Keep fingers and paws off a ring gear at the back of a turning drum. Datum: the drum's axis and the gear's front face; distances run rearward.

The gear is 14 mm thick with a tip radius of 201.8. Four thumb screws at radius 56, heads 16 mm across, reach back to 24 mm. A shoulder of radius 22 ends at 26.1, and from there a journal of radius 15, with a cap of radius 22 on its end, runs through a fixed support. Its front lies at 27.5 mm on the deck and 31.2 at the axis. Above its foot it narrows from 104 mm wide to 74 at the axis. The deck is flat, 125 mm below the axis, but for a trough of radius 205 that the gear dips into. Where it meets the deck, the trough reaches back to 19.6 mm at most. The drum's wall lies 13 mm in front of the gear at radius 208.

The drum may rise or sink 1.1 mm. It is lifted out for washing, when the owner must reach all four thumb screws by hand, and must never run without your part. 30,000 a year.

This cover should stand still while the drum turns, yet leave the base with it. I mould a shallow ABS dish with a 2 mm wall, cut flat where it stands on the deck. The stance is about 330 mm wide, so it cannot turn.

A hub with a 16.4 mm bore radius goes round the journal. Its 1.4 mm of play is more than the drum's 1.1 mm of float, so the drum's rise and fall alone does not make the two rub. Sideways only friction on the deck holds the hood: pushed 1.4 mm aside, it rubs lightly on the journal. The hub fits between the shoulder and the support. Out of the base, the journal's cap keeps the hood on, so the drum cannot be refitted without it.

The rim passes the teeth with about 3 mm to spare and reaches 7 mm in front of the gear, close to the drum's wall. A 44 mm hole at radius 56 can be turned over each thumb screw in turn; in use the support stands behind it. The rim has 3 degrees of draft, where the mould's halves shut on each other.

The model, in FreeCAD:

```python
"""Gear hood. The drum's axis is the y axis, with z up and the gear's front face at y = 191.5; AXIS_Z and DECK_Z are heights above the ground."""

import FreeCAD as App
import Part
from FreeCAD import Vector
from math import radians, sin, tan

AXIS_Z = 257
HUB_Y = 212
HUB_SCREW_R = 56
SHOULDER_R = 22
HOOD_R, HOOD_WALL, HOOD_YS, HOOD_BACK, HOOD_FLAT_R = 206.6, 2, (184.5, 210.7), 219.9, 80
HOOD_DRAFT = 3  # its mould shuts on this lean where the rim is cut away
HOOD_BORE_R, HOOD_HUB_Y, FINGER_HOLE_D = 16.4, 221.8, 44
DECK_Z = 132
BACK = Vector(0, 1, 0)
FAR = 400


def slope(angle):
    return tan(radians(angle))


def outline(*corners):
    """A face through the corners; a third number rounds that corner."""
    points = [Vector(0, c[1], c[0]) for c in corners]
    ends, arcs = [], []
    for i, (c, p) in enumerate(zip(corners, points)):
        start = end = p
        arc = []
        if len(c) > 2:
            a = (points[i - 1] - p).normalize()
            b = (points[(i + 1) % len(points)] - p).normalize()
            half = a.getAngle(b) / 2
            start = p + a * (c[2] / tan(half))
            end = p + b * (c[2] / tan(half))
            middle = p + (a + b).normalize() * (c[2] / sin(half) - c[2])
            arc = [Part.Arc(start, middle, end).toShape()]
        ends.append((start, end))
        arcs.append(arc)
    edges = []
    for arc, a, b in zip(arcs, ends, ends[1:] + ends[:1]):
        edges += [*arc, Part.LineSegment(a[1], b[0]).toShape()]
    return Part.Face(Part.Wire(edges))


def beside(path, by):
    """The open path moved to its left, with its corner radii."""
    ways = [Vector(b[0] - a[0], b[1] - a[1], 0).normalize() for a, b in zip(path, path[1:])]
    moved = []
    for c, a, b in zip(path, [ways[0], *ways], [*ways, ways[-1]]):
        shift = Vector(-a.y - b.y, a.x + b.x, 0) * (by / (1 + a.dot(b)))
        moved.append((c[0] + shift.x, c[1] + shift.y, *[r - by * (1 if a.cross(b).z > 0 else -1) for r in c[2:]]))
    return moved


def turned(*corners):
    """A body round the y axis, from (radius, y) corners."""
    return outline(*corners).revolve(Vector(0, 0, 0), Vector(0, 1, 0), 360)


def hood_path(inset):
    """The gear hood's outside, from its hub to its rim."""
    edge_r = HOOD_R + (HOOD_YS[1] - HOOD_YS[0]) * slope(HOOD_DRAFT)
    skin = [(SHOULDER_R, HOOD_BACK), (HOOD_FLAT_R, HOOD_BACK), (HOOD_R, HOOD_YS[1], 2 * HOOD_WALL), (edge_r, HOOD_YS[0])]
    return [*beside(skin, -inset)[:-1], (edge_r - inset, HOOD_YS[0])]


# it stands on the deck and covers all teeth above it; the journal cap keeps it on the drum, so the drum can't run without it
front = HOOD_BACK - HOOD_WALL
hood = turned((HOOD_BORE_R + 0.5, front), (HOOD_BORE_R, front + 0.5), (HOOD_BORE_R, HOOD_HUB_Y), (SHOULDER_R - 1, HOOD_HUB_Y),
              *hood_path(0), *hood_path(HOOD_WALL)[:0:-1])
hood = hood.cut(Part.makeBox(2 * FAR, 2 * FAR, DECK_Z - AXIS_Z + FAR, Vector(-FAR, -FAR, -FAR)))
# with the drum lifted out, this hole turns over each thumb screw; in use the rear support shuts it
hood = hood.cut(Part.makeCylinder(FINGER_HOLE_D / 2, 12, Vector(0, HUB_Y, -HUB_SCREW_R), BACK))

result = hood
Part.show(result)
```
